The drive of a shaking machine stands on a base plate. This piece ties the upper ends of its shaft and its two arm pivots together. Quantity: 400 a year.

Datum: the underside, with the shaft's axis at (0, 0) and y toward the rear.

- Shaft: ball bearing 12 × 28 × 8 with a 30.5 × 2 flange, entering from below. The flange stays 0.5 mm clear of the underside. The outer ring must be free to slide lengthwise.
- Pivot pins at (±57, 100): 11.99 mm thick, rising 4.5 mm above the datum, tapped M6. An 18 mm shim round each bears on the underside.
- Two posts at (±22, 45), ending at the datum, tapped M6.
- A flywheel of 40 mm radius turns round the shaft from 13 mm above the datum.

At 30 Hz the right pivot pushes sideways with about 340 N and the left one with about 190 N, always in opposite directions. The shaft's bearing adds about 150 N.

The pivot forces oppose each other, so the plate mainly works in tension and compression between them. At 340 N that is little, and I use 10 mm of 6061-T6, which is light and quick to mill. It leaves 3 mm under the flywheel.

The outline is a trapezium with 14 mm round corners that follows the holes. The least wall at the shaft's bearing is 10 mm, at the front.

The bearing bore is held to H6, 28.000 to 28.013 mm, so the outer ring can slide, and a 0.4 mm lead-in helps it enter. The pivot seats are 12 mm wide and 5 mm deep. That leaves 0.5 mm above each pin's end, so its screw clamps the plate down on the shim and not on the pin. Bearing bore and seats are machined in one set-up, because their spacing sets how freely the arms turn. The four M6 screws pass through 6.6 mm holes.

The model, in build123d:

```python
"""Bridge, drawn upside down: its underside lies on z = 0 with the plate below it, and the shaft's axis is at (0, 55)."""

from build123d import *

SIDES = (-1, 1)  # the sign of x on each side
DOWN = (0, 0, -1)
CLEAR = {3: 3.4, 4: 4.5, 5: 5.5, 6: 6.6, 8: 9}  # screw holes
ARM_X = 57
SHAFT_Y = 55
PIVOT_Y = 155
PIVOTS, POSTS = [(s * ARM_X, PIVOT_Y) for s in SIDES], [(s * 22, 100) for s in SIDES]
MAIN_BEARING = (12, 28, 8)
BRIDGE_SEAT = MAIN_BEARING[1] + 0.01  # H6: the shaft's upper bearing floats
LEAD_IN = 0.4
BRIDGE_T = 10
BRIDGE_R = 14
BRIDGE_NOSE = 10
SEAT_L = 5


def bridge_outline():
    with BuildSketch() as outline:
        Polygon(*[(s * BRIDGE_NOSE, SHAFT_Y - BRIDGE_NOSE) for s in SIDES], PIVOTS[1], PIVOTS[0], align=None)
        offset(amount=BRIDGE_R)
    return outline.sketch


outline = bridge_outline()
thick = BRIDGE_T
seat = BRIDGE_SEAT

with BuildPart() as part:
    extrude(outline, amount=thick, dir=DOWN)
    with Locations((0, SHAFT_Y)):
        CounterSinkHole(seat / 2, seat / 2 + LEAD_IN, counter_sink_angle=90)
    with Locations(PIVOTS):
        CounterBoreHole(CLEAR[6] / 2, MAIN_BEARING[0] / 2, SEAT_L)
    with Locations(POSTS):
        Hole(CLEAR[6] / 2)

result = part.part
```
